At each end of a welding positioner's tilt, a cam on the swinging cradle must press a limit switch, and keep it pressed for the 2° that remain to the hard stop. About the tilt axis, the switch's 12 mm roller has its centre at radius 131.5 mm and moves outward, opening its contact after 2 mm and ending at 6 mm; the cam sits on two M8 seats at radius 100 mm, 16° apart, and the 5 mm wide roller runs from 4.5 to 9.5 mm out from those seats. The end point must be adjustable by 4° each way, and the two ends are approached from opposite sides; 120 cams are needed a year.

The roller's inner edge runs at 125.5 mm. A crest at radius 130 mm lifts it by 4.5 mm, safely past the 2 mm that open the contact and short of the 6 mm where the switch bottoms.

A ramp at 30° leads up to the crest. It starts near radius 121 mm, below the roller, and lifts the roller about 1.2 mm per degree, which is gentle on the plunger and still gives a sharp switching point. The crest is 18° long, so the switch stays pressed through the last 2°. With a ramp at both ends, one shape serves both ends of travel.

One curved slot, 9 mm wide on the 100 mm radius, takes both M8 screws and gives the 4° each way. The profile is flat, so it is laser-cut from 12 mm S355. That thickness leaves at least 2.5 mm beside the roller.

CAD program (CadQuery, mm):

```python
"""Trip dog. A ramp cam about the tilt axis, set along its slot."""

import math
import cadquery as cq

PLATE = 12
DOG_R = 130
DOG_FOOT_R = 86
DOG_DWELL = 9
DOG_RAMP = 30
DOG_RAMP_L = 20
DOG_SLOT_R, DOG_SCREW, DOG_SETTING = 100, 8, 4  # degrees from the dog's middle to each screw, and that it can be set each way
CLEAR = {3: 3.4, 4: 4.5, 5: 5.5, 6: 6.6, 8: 9, 10: 11, 12: 13.5, 14: 15.5, 16: 17.5}


def polar(r, angle):
    return r * math.cos(math.radians(angle)), r * math.sin(math.radians(angle))


def shifted(points, by):
    return [(x + by[0], y + by[1]) for x, y in points]


def mirrored(point):
    return point[0], -point[1]


crest = polar(DOG_R, DOG_DWELL)
toe = shifted([polar(DOG_RAMP_L, 90 + DOG_DWELL + DOG_RAMP)], crest)[0]
heel = polar(DOG_FOOT_R, 2 * DOG_SCREW + DOG_SETTING)

# the slot's corners and the tip of its round end
slot_end = DOG_SCREW + DOG_SETTING
slot_outer_r = DOG_SLOT_R + CLEAR[8] / 2
slot_inner_r = DOG_SLOT_R - CLEAR[8] / 2
outer = polar(slot_outer_r, slot_end)
inner = polar(slot_inner_r, slot_end)
tip = shifted([polar(CLEAR[8] / 2, 90 + slot_end)], polar(DOG_SLOT_R, slot_end))[0]

result = (
    cq.Workplane("XY")
    .moveTo(*mirrored(crest))
    .threePointArc((DOG_R, 0), crest)
    .lineTo(*toe)
    .lineTo(*heel)
    .threePointArc((DOG_FOOT_R, 0), mirrored(heel))
    .lineTo(*mirrored(toe))
    .close()
    .moveTo(*mirrored(outer))
    .threePointArc((slot_outer_r, 0), outer)
    .threePointArc(tip, inner)
    .threePointArc((slot_inner_r, 0), mirrored(inner))
    .threePointArc(mirrored(tip), mirrored(outer))
    .close()
    .extrude(PLATE)
)
```
